Each rotor of a toy drone is driven through a right angle by a small motor lying on its side. We need the large gear, on the upright rotor shaft.

- Datum: rotor axis, z up, with the rotor lifted as in flight. At rest it sinks 0.2 mm.
- Pinion: nylon, 10 teeth, module 0.4, pressure angle 20°, profile shift +0.2, tip radius 2.48 mm. Its axis crosses the rotor axis at z 6.2, and its teeth span radii 6.0 to 9.2 mm. The gear lies above it.
- Ratio: 3.7 to 1.
- Shaft: 2 mm, knurled at the gear, with a collar whose underside is at z 10.4. The lower bearing's face is at z 4.2.
- Housing: inner radius 8.5 mm.
- Torque 4.9 mN m at most, at 8,800 rpm; no added grease.
- Quantity: 400,000 a year.

A ratio of 3.7 on ten teeth means 37 teeth, facing down on to the pinion. Acetal runs dry against another plastic with little friction. Moulding forms face teeth directly, where cutting them on 400,000 gears would be slow.

At the middle radius of 7.65 mm the tooth force is only 4.9 / 7.65 = 0.64 N, so teeth 0.9 mm wide, from radius 7.2 to 8.1 mm, are enough. Their shape changes with radius, as the pinion rolls differently at each. The outer ends are slightly shorter, so that they don't run to a point. The teeth are laid out for the middle of the 0.2 mm float, with 0.12 mm of backlash.

A web 1.1 mm thick, with five holes, joins the rim to a hub 6 mm long. The hub's upper end stops on the collar at z 10.4, and its lower end lands on the bearing at rest. The 1.98 mm bore presses on the knurl. At 16.4 mm across, the gear clears the housing by 0.3 mm.

The model, in CadQuery:

```python
"""Crown gear."""

import math
import cadquery as cq

RIB_DRAFT = 0.6
LIGHT_PRESS = 0.02
MOTOR_Z = 6.2
MODULE, PINION_TEETH, GEAR_TEETH, SHIFT, BACKLASH, PRESSURE = 0.4, 10, 37, 0.2, 0.12, 20
TIP_CLEAR, TIP_LAND = 0.16, 0.16
RATIO = GEAR_TEETH / PINION_TEETH
GEAR_RADII, GEAR_WEB, GEAR_HUB_D = (7.2, 7.65, 8.1), 1.1, 4.2
GEAR_HOLE_D, GEAR_HOLE_R = 2.4, 4.5
SHAFT_D = 2
SHAFT_COLLAR = 0.7
LOWER_BUSH_Z, UPPER_BUSH_Z, END_FLOAT = 4.2, 11.1, 0.2  # the flanges' faces; the rotor stands as in flight, with its collar on the upper bush, and sinks so far at rest


def tan(degrees):
    return math.tan(math.radians(degrees))


PINION_R = MODULE * PINION_TEETH / 2
PINION_BASE = PINION_R * math.cos(math.radians(PRESSURE))
PINION_TIP, PINION_ROOT = PINION_R + MODULE * (1 + SHIFT), PINION_R - MODULE * (1 - SHIFT) - TIP_CLEAR
MESH_Z = MOTOR_Z + END_FLOAT / 2  # the crown's teeth are laid out for the middle of its float
GEAR_TIP_Z, GEAR_ROOT_Z = MESH_Z + PINION_ROOT + TIP_CLEAR, MESH_Z + PINION_TIP + TIP_CLEAR
GEAR_HUB_Z = (LOWER_BUSH_Z + END_FLOAT, UPPER_BUSH_Z - SHAFT_COLLAR)


def tooth_half(r):
    """Half the angle of a pinion tooth at that radius, in radians."""
    involute = lambda a: math.tan(a) - a
    at_pitch = (math.pi / 2 + 2 * SHIFT * tan(PRESSURE)) / PINION_TEETH
    return at_pitch + involute(math.radians(PRESSURE)) - involute(math.acos(min(PINION_BASE / r, 1)))


def crown_tooth():
    """A face gear's tooth: at each radius, the rack that the pinion rolls on there. Its outer end is shorter, so that it keeps a land."""
    sections = []
    for r in GEAR_RADII:
        rolling = r / RATIO
        slope = math.tan(math.acos(PINION_BASE / rolling))
        half = math.pi * r / GEAR_TEETH - rolling * tooth_half(rolling) - BACKLASH / 2
        tip = max(GEAR_TIP_Z, MESH_Z + rolling - (half - TIP_LAND / 2) / slope)
        at_tip, at_root = (half + (z - MESH_Z - rolling) * slope for z in (tip, GEAR_ROOT_Z))
        corners = [(at_tip, tip), (at_root, GEAR_ROOT_Z), (-at_root, GEAR_ROOT_Z), (-at_tip, tip)]
        sections.append(cq.Wire.makePolygon([cq.Vector(r, y, z) for y, z in corners], close=True))
    return cq.Solid.makeLoft(sections, True)


low, high = GEAR_HUB_Z
web_top = GEAR_ROOT_Z + GEAR_WEB
rim_r = GEAR_RADII[-1] + 0.1
hub_r = GEAR_HUB_D / 2
bore_r = (SHAFT_D - LIGHT_PRESS) / 2

# web, drafted hub and shaft hole with its lead-in
gear = (
    cq.Workplane("XZ")
    .polyline([
        (bore_r, low),
        (hub_r, low),
        (hub_r + (GEAR_ROOT_Z - low) * tan(RIB_DRAFT), GEAR_ROOT_Z),
        (rim_r, GEAR_ROOT_Z),
        (rim_r, web_top),
        (hub_r + (high - web_top) * tan(RIB_DRAFT), web_top),
        (hub_r, high),
        (bore_r + 0.2, high),
        (bore_r, high - 0.3),
    ])
    .close()
    .revolve(360, (0, 0), (0, 1))
)

tooth = crown_tooth()
teeth = cq.Workplane("XY").polarArray(0, 180, 360, GEAR_TEETH).eachpoint(lambda at: tooth.moved(at))
gear = gear.union(teeth)

holes = (
    cq.Workplane("XY", origin=(0, 0, low))
    .polarArray(GEAR_HOLE_R, 0, 360, 5)
    .circle(GEAR_HOLE_D / 2)
    .extrude(high - low)
)
result = gear.cut(holes)
```
